An air-driven slide in a vacuum sensor head moves 6 mm and must push a twelve-tooth ratchet on by one tooth, then slip back over the next. Taking the slide's pivot at rest as origin, x along the stroke and y away from the ratchet, the ratchet's axis is at (18.5, −8.5), its radial faces run from 7.1 to 9.9 mm out, and the waiting face lies at 120° to x; a fixed 4 mm pin stands at (14.5, 6.6), and the slide has a flat stop face at x = −3.5. The pivot is 3.96 mm across with 2.9 mm under its head, and a spring of 0.35 mm wire, anchored at (−18, −11.5), pulls with 0.7 to 1.5 N. Thrust along the stroke is 80 N at most, nothing may be greased, bakeout is 130 °C, and 200 a year are required.

Tip, heel, back and tail each meet a different neighbour, and all lie in one plane, so the pawl is a flat profile wire-eroded from 440C. Hardening is needed because the tip rubs dry on the teeth. At 2.66 mm thick it keeps 0.24 mm of play under the pivot's head.

The tip reaches about 12.5 mm ahead of the pivot, and its front edge lies within 3° of the waiting tooth's face. A straight heel 3.5 mm behind the pivot rests on the slide's stop face and sets the tip's depth. Above it the edge slants away, which lets the pawl lift about 12° over a tooth but not flip.

At the end of the stroke the pawl's back passes 0.25 mm from the fixed pin, so the ratchet cannot throw it out of mesh and run on. The tail carries a 1.5 mm eye 9.2 mm from the pivot. There even 0.7 N gives about 6 N·mm to turn the tip inward. The 4 mm pivot bore leaves 0.04 mm of play.

The model, in CadQuery:

```python
"""Pawl."""

import cadquery as cq

PLATE_T = 2.66  # the pawl's thickness
PAWL_OUTLINE = [(12.87, -1.43, 0.25), (9.6, 3.7, 1), (6, 5.2, 2), (-2.9, 3.2, 0.5), (-3.5, -1, 2), (-3.5, -4.5, 0.5), (-1.6, -6, 1),
                (-1.6, -11, 1.5), (1.6, -11, 1.5), (1.6, -3.5, 2), (6.4, 1.2, 2)]  # its heel rests on the slide's stop face
PAWL_EYE = (0, -9.2)
EYE_D = 1.5
PIVOT_D = 4


def rounded_prism(corners, height):
    """A prism on a polygon of (x, y, corner radius)."""
    body = cq.Workplane("XY").polyline([corner[:2] for corner in corners]).close().extrude(height)
    for x, y, radius in corners:
        body = body.edges(cq.selectors.NearestToPointSelector((x, y, height / 2))).fillet(radius)
    return body


pawl = (
    rounded_prism(PAWL_OUTLINE, PLATE_T)
    .faces(">Z").workplane(origin=(0, 0, 0))
    .hole(PIVOT_D)
    .pushPoints([PAWL_EYE])
    .hole(EYE_D)
)

result = pawl
```
